This part forms the back and floor of a hydraulic oil tank of about 23 litres on a concrete screed. All positions count from the tank's lower rear edge, at mid-width. The floor runs 290 mm forward; the back leans forward to a point 55 mm ahead and 215 mm up, where a flat top plate closes the tank. A separate flat front plate leans from the floor's front edge back to 230 mm at the top. Two aluminium side panels, 481 mm apart inside, close the ends. A 48 mm round suction boss with an M27 thread is welded under the floor, 33 mm forward and 165 mm to the right as seen from in front of the tank. The tank holds warm oil without pressure and is shaken by an engine. Fifty are made yearly.

Oil finds every poor seam, so the back and floor are one sheet with a fold between them instead of a weld. 5052-H32 folds without cracking, welds to the aluminium side panels and needs no paint against rain. The sheet is 2.5 mm thick.

A second fold turns up a 30 mm lip along the front edge, in line with the leaning front plate. The front seam then lies on a flat wall, clear of the corner, where the torch has easy access. Both folds have a 3 mm inside radius.

The shell is 481 mm wide, so its ends butt against the side panels and are welded along their whole outline. The suction hole is 29 mm, 2 mm wider than the M27 thread, so the sheet leaves the boss's bore open while the boss's 48 mm rim still covers the edge for its weld. Cutting the hole with the blank leaves no drilling after folding.

The model, in FreeCAD:

```python
"""Tank shell. Back and floor of the oil tank, with a lip for its front; the side panels close its ends.

X runs forward, y to the right as seen from in front, and z up; the tank's lower rear edge is at x = -495, z = 925, and mid-width at y = 0.
"""

import math
import FreeCAD as App
import Part
from FreeCAD import Vector

CAGE_Y = 265
CAGE_D = 35
TAB_OUT = CAGE_Y - CAGE_D / 2
TAB_T = 4
PANEL_T, PANEL_OUT = 3, TAB_OUT - TAB_T
PANEL_IN = PANEL_OUT - PANEL_T
TANK, TANK_T = [(-440, 1140), (-495, 925), (-205, 925), (-265, 1140)], 2.5
SUCTION_AT = (-462, 165)
SUCTION_THREAD = (27, 2)


def polar(radius, angle, about=(0, 0)):
    return about[0] + radius * math.cos(math.radians(angle)), about[1] + radius * math.sin(math.radians(angle))


def heading(a, b):
    return math.degrees(math.atan2(b[1] - a[1], b[0] - a[0]))


def toward(a, b, distance, aside=0):
    """The point so far from a toward b, and so far to the left of that line."""
    return polar(aside, heading(a, b) + 90, polar(distance, heading(a, b), a))


def round_corners(shape, corners, radius):
    """Fillet the edges that run along y through the corners (x, z)."""
    middles = [Vector(x, 0, z) for x, z in corners]
    edges = [e for e in shape.Edges if any(e.CenterOfMass.distanceToPoint(m) < 0.01 for m in middles)]
    return shape.makeFillet(radius, edges)


def folded(path, thickness, radius, half_width):
    """A folded sheet: one face follows the path (x, z), which bends to the left; the metal lies to its left."""
    left = [toward(path[0], path[1], 0, thickness)]
    for before, point, after in zip(path, path[1:], path[2:]):
        turn = (heading(point, after) - heading(before, point) + 180) % 360 - 180
        left.append(polar(thickness / math.cos(math.radians(turn / 2)), heading(before, point) + turn / 2 + 90, point))
    left.append(toward(path[-1], path[-2], 0, -thickness))

    outline = [Vector(x, -half_width, z) for x, z in path + left[::-1]]
    section = Part.Face(Part.makePolygon(outline + outline[:1]))
    sheet = section.extrude(Vector(0, 2 * half_width, 0))
    sheet = round_corners(sheet, path[1:-1], radius + thickness)
    return round_corners(sheet, left[1:-1], radius)


TANK_SEAM = toward(TANK[2], TANK[3], 30)

shell = folded([*TANK[:3], TANK_SEAM], TANK_T, 3, PANEL_IN)
suction_hole = Part.makeCylinder((SUCTION_THREAD[0] + 2) / 2, TANK_T, Vector(*SUCTION_AT, TANK[1][1]))

result = shell.cut(suction_hole)
Part.show(result)
```
